- The root segment of a robot's finger: a push rod bends it, and it carries the rest of the finger.
- Datum: root pivot, x to the fingertip, +z to the palm.
- Knuckle: 10 mm wide, turns on a Ø3 pin. A fixed Ø3 pin in it at (−2.9, 4.1) holds a link that runs through this segment. That pin is pressed in last, from the side, with the finger bent between 0 and 20°.
- Push rod: along x at z = −11.1, 18.4 mm stroke, 200 N, with a 10 mm wide head slotted for a Ø3 pin.
- Next joint at x = 45: a tongue 10 mm wide, reaching back 9.5 mm, on a Ø3 pin; its segment is Ø19.5. A second link starts from a pin at (41.5, 4.2).
- Motion: 0 to 90°.
- Room: 18 mm wide for x below 6.
- Load: 74 N when the hand carries 30 kg by a handle.
- 60 a year.

A quarter turn from 18.4 mm of stroke fixes the lever: 18.4 / (2 × sin 45°) = 13 mm. The drive pin therefore sits at (−9.2, −9.2), and 200 N gives 2.6 N m at half bend, 0.7 of that at either end.

The segment is turned from 7075-T6 bar with a Ø10.2 bore for the link. The root is turned up to Ø29, so that there is metal for the lever out at the drive pin; milling then takes away all but that lever and a round shoulder. There the piece is 16 mm wide to fit its 18 mm opening. A 10.4 mm slot straddles the knuckle and leaves cheeks of 2.8 mm, which is why I want the strong alloy.

A short slot, 3.4 mm wide, goes through both cheeks. Between 0 and 20° of bend it lies over the knuckle's link pin, which can be pressed in through it. The outer end is a fork for the next joint. Its pin, like those of pivot, drive and second link, is pressed into Ø2.98.

CAD program (FreeCAD, mm):

```python
"""Proximal phalanx."""

import FreeCAD as App
import Part
from FreeCAD import Vector
from math import cos, radians, sin

CLEAR = {2: 2.4, 2.5: 2.9, 3: 3.4, 4: 4.5, 5: 5.5, 6: 6.6, 8: 9, 10: 11, 12: 13}


def polar(radius, angle):
    return radius * cos(radians(angle)), radius * sin(radians(angle))


def turned_by(at, angle):
    return at[0] * cos(radians(angle)) - at[1] * sin(radians(angle)), at[0] * sin(radians(angle)) + at[1] * cos(radians(angle))


def block(x, y, z, radius=0):
    """A box between the limits x, y and z, with its upright edges rounded."""
    box = Part.makeBox(x[1] - x[0], y[1] - y[0], z[1] - z[0], Vector(x[0], y[0], z[0]))
    if radius:
        upright = [e for e in box.Edges if e.BoundBox.ZLength > (z[1] - z[0]) / 2]
        box = box.makeFillet(radius, upright)
    return box


def outline_of(corners, y=0):
    """A face of corners (x, z), seen from the side."""
    points = [Vector(c[0], y, c[1]) for c in corners]
    return Part.Face(Part.makePolygon(points + points[:1]))


LENGTH = 45
INNER = 20.5  # diameter at the end that is nearer the palm
OUTER = 19.5
WINDOW = (0, 20)  # between these bends a window in its root lets in the pin that anchors its link
FORK = 10.4
FORK_DEEP = 12
FORK_R = 2.1
CHANNEL = 10.2
FINGER_PIN = 3
PIN_GRIP = 0.02
DRIVE_ARM = 13
DRIVE_PIN = polar(DRIVE_ARM, -135)  # on the proximal phalanx
ANCHORS = polar(5, 125), polar(5.5, 130)  # where the first link holds on the knuckle, and the second on the proximal phalanx
ROOT_WIDE, ROOT_END, ROOT_FLARE = 16, 6, 29


def proximal_profile():
    """Corners (x, radius) of the turned outside, from the outer end."""
    return [
        (LENGTH + OUTER / 2, OUTER / 2),
        (LENGTH - OUTER / 2, OUTER / 2),
        (ROOT_END + 6, INNER / 2),
        (2, INNER / 2),
        (-7, ROOT_FLARE / 2),
        (-14, ROOT_FLARE / 2),
    ]


def root_outline():
    """What is left of a proximal phalanx, seen from the side: a round shoulder, and the lever for the drive."""
    shoulder = (-8.5, INNER / 2 - 1.5)
    lever = (-13.3, -12.5)
    corners = [(90, 20), (20, INNER / 2 + 1.5), shoulder, lever, (0, -12.5), (20, -20), (90, -20)]
    root = outline_of(corners, -15).extrude(Vector(0, 30, 0))
    for (x, z), radius in ((shoulder, 8), (lever, 3.2)):
        edges = [e for e in root.Edges if (e.CenterOfMass - Vector(x, 0, z)).Length < 0.01]
        root = root.makeFillet(radius, edges)
    return root


def slit(x, wide, radius, floor=-20):
    return block(x, (-wide / 2, wide / 2), (floor, 20), radius)


def pin_hole(x, z):
    return Part.makeCylinder((FINGER_PIN - PIN_GRIP) / 2, 30, Vector(x, -15, z), Vector(0, 1, 0))


def slot(first, last, wide):
    """A slot through the finger, between the centres (x, z) of its round ends."""
    first = Vector(first[0], -15, first[1])
    last = Vector(last[0], -15, last[1])
    along = (last - first).normalize() * (wide / 2)
    side = along.cross(Vector(0, 1, 0))
    wire = Part.Wire([
        Part.LineSegment(first + side, last + side).toShape(),
        Part.Arc(last + side, last + along, last - side).toShape(),
        Part.LineSegment(last - side, first - side).toShape(),
        Part.Arc(first - side, first - along, first + side).toShape(),
    ])
    return Part.Face(wire).extrude(Vector(0, 30, 0))


outside = proximal_profile()
profile = outline_of([*outside, (outside[-1][0], CHANNEL / 2), (outside[0][0], CHANNEL / 2)])
phalanx = profile.revolve(Vector(0, 0, 0), Vector(1, 0, 0), 360)
phalanx = phalanx.common(root_outline())

# flanks of the root
for y in ((ROOT_WIDE / 2, ROOT_WIDE / 2 + 10), (-ROOT_WIDE / 2 - 10, -ROOT_WIDE / 2)):
    phalanx = phalanx.cut(block((-20, ROOT_END), y, (-20, 20)))
phalanx = phalanx.cut(slit((-20, FORK_DEEP), FORK, FORK_R))

# outer fork: its cheeks are round about the next phalanx's pivot
phalanx = phalanx.cut(slit((LENGTH - FORK_DEEP, LENGTH + 20), FORK, FORK_R))
beyond = block((LENGTH, LENGTH + 20), (-15, 15), (-15, 15))
cheeks = Part.makeCylinder(OUTER / 2 - 0.5, 40, Vector(LENGTH, -20, 0), Vector(0, 1, 0))
phalanx = phalanx.cut(beyond.cut(cheeks))

anchor = (LENGTH + ANCHORS[1][0], ANCHORS[1][1])
for x, z in ((LENGTH, 0), (0, 0), DRIVE_PIN, anchor):
    phalanx = phalanx.cut(pin_hole(x, z))

first, last = [turned_by(ANCHORS[0], -bend) for bend in WINDOW]
phalanx = phalanx.cut(slot(first, last, CLEAR[FINGER_PIN]))

result = phalanx.removeSplitter()
Part.show(result)
```
